- Two of these join the plates of a tiny gear frame and keep them parallel; 120,000 a year in all.
- Plates: brass, each 1 mm thick, inner faces 5.8 mm apart. Taking the pillar's middle as zero, those faces lie at ±2.9 mm.
- Holes: 1.2 mm, countersunk at 90° to 1.7 mm on the outer faces.
- A motor lies flat on one outer face, so nothing may stand out of it.
- Neighbours that limit the girth: a turning gear wheel passes 1.17 mm from the pillar's axis, a screw head lies 1.13 mm from it, and the housing's wall 1.1 mm.
- The joint must stay tight for the product's life under tooth forces of about 5 N, with no service.

A screwed joint would need thread, head and locking in a space about 2 mm across. A brass pin with riveted ends needs none of them. It is cut from wire, and both spigots are extruded in one blow.

- The body is 1.8 mm in diameter. That leaves 0.27 mm to the gear wheel, 0.23 mm to the screw head and 0.2 mm to the housing's wall.
- Its shoulders are 5.8 mm apart and set the plates' distance. Each is about 0.3 mm wide round the hole.
- The spigots are 1.17 mm, so they enter the 1.2 mm holes freely. Staking spreads their ends to 1.7 mm in the countersinks, flush with the outer faces.
- Extruding takes 58% off the wire's area and leaves the spigots hard, so the pins are annealed before they are staked. Soft brass then fills the countersink without cracking.

The model, in CadQuery:

```python
"""Pillar. Staked flush into the countersink of each plate"""

import cadquery as cq

THREAD_X, THREAD_L = 4.9, 32.5
FLANGE_T = 0.6
BEARING_X = THREAD_X + THREAD_L
CUSHION_LIP = 0.9
SQUEEZE = 0.1
MOTOR_X = 46.6
FRAME_T = 1
BAY_X, BAY_END = BEARING_X + FLANGE_T + CUSHION_LIP - SQUEEZE + FRAME_T, MOTOR_X - FRAME_T
PILLAR_D = 1.8
PILLAR_HOLE = 1.2
RIVET_D = 1.7
SPIGOT_D = PILLAR_HOLE - 0.03

shoulder, sink = (BAY_END - BAY_X) / 2, (RIVET_D - SPIGOT_D) / 2
pillar = (
    cq.Workplane("XZ")
    .polyline([(0, 0), (PILLAR_D / 2, 0), (PILLAR_D / 2, shoulder), (SPIGOT_D / 2, shoulder), (SPIGOT_D / 2, shoulder + FRAME_T - sink),
               (RIVET_D / 2, shoulder + FRAME_T), (0, shoulder + FRAME_T)])
    .close()
    .revolve(360, (0, 0, 0), (0, 1, 0))
    .mirror("XY", union=True)
)

result = pillar
```
